An installer needs the wiring code in view while laying eight coloured wires into the back of a network jack. The place for it is the flat floor of the cable channel, 16.3 mm long with 0.2 mm rounded rims at its ends, between two rows of towers whose feet stand 8.6 mm apart and meet the floor in 0.25 mm radii. Cable pairs are pushed across this floor, so nothing on it may catch them; the jack lives indoors at -10 to +60 °C, and 1,000,000 are made a year.

Printing on the floor of a deep channel is awkward, so the code goes on a separate film. I choose self-adhesive PET, 0.1 mm thick, cut from the roll on a steel-rule die: it lies nearly flush and leaves little edge for a wire to catch.

The flat part of the floor is 8.6 - 2 × 0.25 = 8.1 mm wide. A label 7.6 mm wide keeps 0.25 mm clear of the radii on each side, so its edges do not ride up. At 15 mm long it stops about 0.65 mm short of each end, inside the rounded rims. The corners have a 0.5 mm radius, because square ones lift first.

The model, in OpenSCAD:

```openscad
// Label.

$fn = 96;

label_w = 15;
label_h = 7.6;
label_t = 0.1;
label_r = 0.5;

module label() {
    linear_extrude(label_t)
        offset(r = label_r)
            square([label_w - 2 * label_r, label_h - 2 * label_r], center = true);
}

label();
```
